This is the foot of a floor-standing dock in which a cleaning robot parks on a 7° slope to have its two wet mop pads washed and its dust sucked out. Measured from the floor, the dock's back and its centre line, the 136 mm pads turn at x ±68, 112 mm forward and 40 mm up, and all their water must be caught and led to an 8 mm suction pipe at x 42, 19.5 mm forward; the robot's 42 × 29 mm dust outlet meets a 6 mm foam seal whose underside lies 177 mm forward and 35 mm up, and the dust leaves below, through a duct to a 32 mm riser pipe 21.8 mm from the back. A 410 mm wide bay wall stands on it, a separate ramp joins it 167 mm forward, and a roof 138 mm up brings down about 150 N from full containers and all else above it, centred about 131 mm forward; 50,000 are needed a year, for tap water and floor cleaner. The dock stands on four 1 mm feet under the closing plate, the front pair centred 150 mm forward. This part also carries two dryers at x ±83, 22 mm forward, which blow warm air down and under the pads, the 5 mm pins of two guide rollers at x ±168, 152 mm forward, and a water probe at x -37, 14 mm forward; two 5 mm pegs of the ramp drop into it at x ±40, 194.5 mm forward.

Basin, dust port, pipe seats and supports all have to hold their places to each other, so I make them one ABS injection moulding; the yearly number pays for the large tool. The outer wall is 3.5 mm, and the basin's floor 2.5 mm. That floor falls 1° to the back, into a sump at z 12 where a slotted socket holds the suction pipe off the bottom. An apron reaches 186 mm forward, because the pads' front edges come to 180 mm.

The dust port has a 4 mm wide collar, cut at 7° so that the foam seal meets the robot squarely. Four hollow pillars, 12 mm at the foot, carry the roof. The load stands almost over the front pair: if the bay wall took none of it, they would bear about 73 N each, or 1.5 MPa. The load's centre lies only 19 mm behind the middle of the front feet, so two toes run on under the ramp to 235 mm; they hang 1 mm off the floor, and catch the dock as it starts to tip. Four low ribs keep the bay wall from shifting sideways or forward; when the docking robot pushes it back, the riser stops it after 0.3 mm. Bosses underneath take a closing plate.

The model, in build123d:

```python
"""Base."""

import math
from functools import cache
from build123d import *

DRAFT, SHUT_OFF = 0.6, 3
SIDES = (-1, 1)
PILOT = {2.2: 1.8, 2.9: 2.4, 3.5: 2.9, 4.2: 3.35}  # cored holes for ST tapping screws
PILOT_DEPTH = 9.5  # of a straight pilot hole
BOSS = {2.2: 5, 2.9: 6.4, 3.5: 7.6}
SLOPE = 7
PARK_Y = -217
PARK_Z = 27
ROBOT = Location((0, PARK_Y, PARK_Z), (SLOPE, 0, 0))
SENSOR_EAR, SENSOR_H = 11, 8
GUIDE_PIN_D = 5
EMPTY_Y, EMPTY_PORT, SNOUT_Z = 41, (42, 29, 10), 7.6
DOCK_X = 205
DOCK_DEPTH = 400
DOCK_WALL = 3.5
BASE_Y, BASE_TOP, BASE_KINK, FOOT_H, CHEEK = -167, 38, -92, 1, 2.2
ROOF_Z = 138
BAY_Y = -42
GUIDE_ROLLERS, GUIDE_ROLLER_Z = [(s * 168, -152) for s in SIDES], (51, 112)
BASIN_X, BASIN_TOP, BASIN_T, BASIN_FALL, APRON_X, APRON_Y, RECESS_X = 156, 24.5, 2.5, 1, 125, -186, 53
SUMP = (42, -19.5)
SUMP_Z = 12
SUCTION_D = 8
PROBE = (-37, -14, 180)
PROBE_Z = 34
RISER_Y, RISER_D, RISER_WALL, RISER_Z = -21.8, 32, 1.8, (22.5, 256)
BASE_PILLARS = [(s * x, y) for s in SIDES for x, y in ((190, -15), (194.5, -135))]
WALL_RIB_X, WALL_RIB_Y, WALL_RIB_L, WALL_RIB_T, WALL_RIB_H, WALL_PLAY = 170, -35, 8, 2, 4, 0.3
PLATE_SCREWS = [(s * x, y) for s in SIDES for x, y in ((170, -14), (190, -110))]
PLATE_SEAT = 9
RAMP_PEGS, DUCT_SCREWS = [(s * 40, -194.5) for s in SIDES], [(s * 36, -105) for s in SIDES]
TOE_X, TOE_Y, TOE_TOP = 197, -235, 18
DRYER_X, DRYER_Y, DRYER_EAR, CHUTE_W = 83, -22, (29, 8), 34
DRYER_SCREWS = [(s * (DRYER_X + DRYER_EAR[0]), DRYER_Y + t * DRYER_EAR[1]) for s in SIDES for t in SIDES]


def rect(x0, x1, y0, y1, r=0):
    return poly([(x0, y0), (x1, y0), (x1, y1), (x0, y1)], r)


def around(x, y, w, h, r=0):
    return rect(x - w / 2, x + w / 2, y - h / 2, y + h / 2, r)


def poly(points, r=0):
    """A polygon; a point's third number is the radius of that corner."""
    face = Face(Wire.make_polygon([p[:2] for p in points]))
    for p in points:
        if radius := p[2] if len(p) > 2 else r:
            face = face.fillet_2d(radius, [min(face.vertices(), key=lambda v: math.dist((v.X, v.Y), p[:2]))])
    return face if face.normal_at().Z > 0 else -face


def disc(d, x=0, y=0):
    return Face(Wire.make_circle(d / 2, Plane((x, y, 0))))


def discs(d, points):
    return [disc(d, *p[:2]) for p in points]


def union(face, *others):
    return (face + list(others)).faces()[0]


def mirrored(points):
    """A half outline, completed across x = 0."""
    return points + [(-p[0], *p[1:]) for p in reversed(points) if p[0]]


def polar(r, angle, x=0, y=0):
    return x + r * math.cos(math.radians(angle)), y + r * math.sin(math.radians(angle))


def prism(face, a, b, draft=DRAFT, along="z"):
    """The sketch at a, drawn to b. It narrows by the draft on its way; a negative draft widens it. Sketches across x are (y, z), across y (x, z)."""
    if along == "y":
        a, b = -a, -b
    solid = Solid.extrude(face.moved(Location((0, 0, a))), (0, 0, b - a))
    if draft:
        solid = solid.draft([f for f in solid.faces() if abs(f.normal_at().Z) < 1e-6], Plane((0, 0, a), z_dir=(0, 0, b - a)), draft)
    return solid.moved({"z": Plane.XY, "x": Plane.YZ, "y": Plane.XZ}[along].location)


def pad(faces, a, b, draft=DRAFT, along="z", mode=Mode.ADD):
    add([prism(f, a, b, draft, along) for f in (faces if isinstance(faces, list) else [faces])], mode=mode)


def pocket(faces, a, b, draft=DRAFT, along="z"):
    pad(faces, a, b, draft, along, Mode.SUBTRACT)


def holes(d, points, a, b, along="z"):
    pocket(discs(d, points), a, b, 0, along)


def cores(d, points, a, b, along="z"):
    """Deep moulded holes: they narrow from their mouth at a."""
    pocket(discs(d, points), a, b, 0.5, along)


def bosses(points, a, b, screw=2.9, depth=None):
    """Screw bosses from the wall at a to their seats at b. Low ones have a straight pilot; tall ones are cored down toward the wall."""
    height = abs(b - a)
    depth = depth or min(height, PILOT_DEPTH if height < 1.5 * PILOT_DEPTH else 10 * PILOT[screw])
    pad(discs(BOSS[screw] + height * 0.02, points), a, b)
    (cores if depth > PILOT_DEPTH else holes)(PILOT[screw], points, b, b + math.copysign(depth, a - b))


def pillars(points, back, a, b, d, roof):
    """Hollow pillars from a to b, cored from the back of their plate up to a roof of that thickness."""
    pad(discs(d, points), a, b)
    pocket(discs(d - 3.6, points), back, b - roof)


def block(x0, x1, y0, y1, z0, z1):
    return prism(rect(x0, x1, y0, y1), z0, z1, 0)


def under(profile):
    """All that lies below a side profile of (y, z), given from back to front."""
    return prism(poly([(profile[0][0], -10), *profile, (profile[-1][0], -10)]), -300, 300, 0, "x")


def ear(sensor):
    """Where the screw of a sensor (x, y, turn) stands."""
    return polar(SENSOR_EAR, sensor[2], *sensor[:2])


def spot(place, x=0, y=0, z=0):
    return tuple(round(v, 4) for v in (place * Location((x, y, z))).position)


def ramp_z(y):
    """Height of the robot's running plane in the dock."""
    return PARK_Z + (y - PARK_Y) * math.tan(math.radians(SLOPE))


COLLAR_TOP = SNOUT_Z - 4.4  # the snout squeezes the 6 mm seal on it by a quarter
PORT_Y = spot(ROBOT, 0, EMPTY_Y, COLLAR_TOP)[1]


def empty_port(grow=0, y=EMPTY_Y):
    width, length, corner = EMPTY_PORT
    return around(0, y, width + 2 * grow, length + 2 * grow, corner + grow)


def base_top(drop=0):
    return under([(10, BASE_TOP - drop), (BASE_KINK, BASE_TOP - drop), (BASE_Y, ramp_z(BASE_Y) + CHEEK - drop), (APRON_Y - 1, ramp_z(BASE_Y) + CHEEK - drop)])


def slope(rise=0):
    return under([(0, ramp_z(0) + rise), (-DOCK_DEPTH - 5, ramp_z(-DOCK_DEPTH - 5) + rise)])


def basin_z(y):
    """The basin's floor falls to the back."""
    return BASIN_TOP - (y - APRON_Y) * math.tan(math.radians(BASIN_FALL))


def basin_floor(drop=0):
    return under([(y, basin_z(y) - drop) for y in (10, -DOCK_DEPTH)])


def basin(grow=0):
    """Its apron reaches under the pads' front edges; behind the bay wall lie the dryers' chutes and the recess with riser and sump."""
    x, back, lip = BASIN_X + grow, BAY_Y + 1.5 + grow, 2.6 - grow
    bowl = poly(mirrored([(APRON_X - lip, APRON_Y + lip), (APRON_X - lip, BASE_Y + lip), (x, BASE_Y + lip), (x, back, 72 + grow), (RECESS_X + grow, back), (RECESS_X + grow, -5.5 + grow)]))
    return union(bowl, *(around(s * DRYER_X, DRYER_Y - 12, CHUTE_W + 2 * grow, 36 + 2 * grow) for s in SIDES))


def sump(grow=0):
    return around(*SUMP, 16 + 2 * grow, 21 + 2 * grow, 3 + grow)


BASE_X, TONGUE_X, TONGUE_Y, SEAL_W = DOCK_X - 0.5, 48, -200, 4
RISER_BORE = RISER_D - 2 * RISER_WALL
SUCTION_Z = SUMP_Z + 2.5


def base_plan(i=0):
    return poly(mirrored([(APRON_X - i, APRON_Y + i, 0), (APRON_X - i, BASE_Y + i, 0), (BASE_X - i, BASE_Y + i, 0), (BASE_X - i, -0.5 - i, 8 - i)]))


def under_tongue():
    return prism(rect(-TONGUE_X - 1.3, TONGUE_X + 1.3, TONGUE_Y - 6, APRON_Y + 8), FOOT_H - 1, BASIN_TOP, SHUT_OFF) & basin_floor(BASIN_T)


@cache
def make_base():
    with BuildPart() as p:
        add(prism(base_plan(), FOOT_H, BASE_TOP) & base_top())
        add((prism(base_plan(DOCK_WALL), FOOT_H, BASE_TOP) & base_top(DOCK_WALL)) - (prism(basin(2.8), BASE_TOP, SUMP_Z) - basin_floor(BASIN_T)), mode=Mode.SUBTRACT)
        # basin, dust port and what the bay wall hides
        add(prism(basin(), BASE_TOP, SUMP_Z) - basin_floor(), mode=Mode.SUBTRACT)
        add(block(-BASIN_X, BASIN_X, APRON_Y - 1, BASE_Y + 4, BASIN_TOP, 50) - slope(-0.4), mode=Mode.SUBTRACT)
        add(under_tongue(), mode=Mode.SUBTRACT)
        add(prism(rect(-TONGUE_X, TONGUE_X, TONGUE_Y, APRON_Y + 1, 0.5), SUMP_Z, BASIN_TOP, 0) - basin_floor(BASIN_T))
        add(prism(empty_port(SEAL_W, PORT_Y), BASIN_TOP - 1, 40) & slope(COLLAR_TOP))
        pocket(empty_port(0, PORT_Y), 40, SUMP_Z)
        holes(5.6, RAMP_PEGS, SUMP_Z, BASIN_TOP)
        pad(disc(RISER_D + 2, 0, RISER_Y), RISER_Z[0] - 2, RISER_Z[0], 0)
        pad(disc(RISER_BORE - 0.4, 0, RISER_Y), RISER_Z[0], RISER_Z[0] + 10)
        pocket(disc(RISER_BORE - 4, 0, RISER_Y), RISER_Z[0] + 10, SUMP_Z)
        # sump, with a slotted socket that holds the suction pipe off its floor
        rim = basin_z(SUMP[1])
        pad(sump(BASIN_T), rim - 1, SUMP_Z - BASIN_T)
        pocket(sump(), rim + 1, SUMP_Z)
        pad(disc(SUCTION_D + 4, *SUMP), SUMP_Z, SUCTION_Z + 7)
        cores(SUCTION_D + 0.16, [SUMP], SUCTION_Z + 7, SUCTION_Z)
        pocket(around(*SUMP, 5, 14), SUCTION_Z + 7, SUMP_Z)
        bosses([ear(PROBE)], basin_z(PROBE[1]) - 1, PROBE_Z + SENSOR_H - 2, 2.2, 8)
        pillars(BASE_PILLARS, BASE_TOP - 7, BASE_TOP - 3, ROOF_Z, 12, 12)
        cores(PILOT[3.5], BASE_PILLARS, ROOF_Z, ROOF_Z - 10.5)
        inset = BAY_WALL + (ROOF_Z - BASE_TOP) * math.tan(HALF_DEGREE) + WALL_PLAY + WALL_RIB_L / 2  # four ribs inside the bay wall's foot keep it from shifting sideways or forward; the riser stops it backward
        ribs = [rib for s in SIDES for rib in (around(s * (DOCK_X - inset), WALL_RIB_Y, WALL_RIB_L, WALL_RIB_T), around(s * WALL_RIB_X, -inset, WALL_RIB_T, WALL_RIB_L))]
        pad(ribs, BASE_TOP, BASE_TOP + WALL_RIB_H, 3)
        bosses(PLATE_SCREWS, BASE_TOP - 3, PLATE_SEAT)
        bosses(DUCT_SCREWS, basin_z(DUCT_SCREWS[0][1]) - 1, PLATE_SEAT, depth=9)
        pad([rect(s * TOE_X - 1.8, s * TOE_X + 1.8, TOE_Y, BASE_Y + 2) for s in SIDES], FOOT_H, TOE_TOP)  # toes under the ramp keep the full dock from tipping
        pad(discs(BOSS[2.9], DRYER_SCREWS), BASE_TOP - 2, BASE_TOP - 10)
        holes(PILOT[2.9], DRYER_SCREWS, BASE_TOP, BASE_TOP - 8.5)
        pad(discs(10, GUIDE_ROLLERS), BASE_TOP - 4, GUIDE_ROLLER_Z[0] - 0.2)
        holes(GUIDE_PIN_D, GUIDE_ROLLERS, GUIDE_ROLLER_Z[0], BASE_TOP + 1)
        cores(4.2, GUIDE_ROLLERS, BASE_TOP - 8, BASE_TOP + 1)
    return p.part


BAY_WALL = 3
HALF_DEGREE = math.radians(0.5)

result = make_base()
```
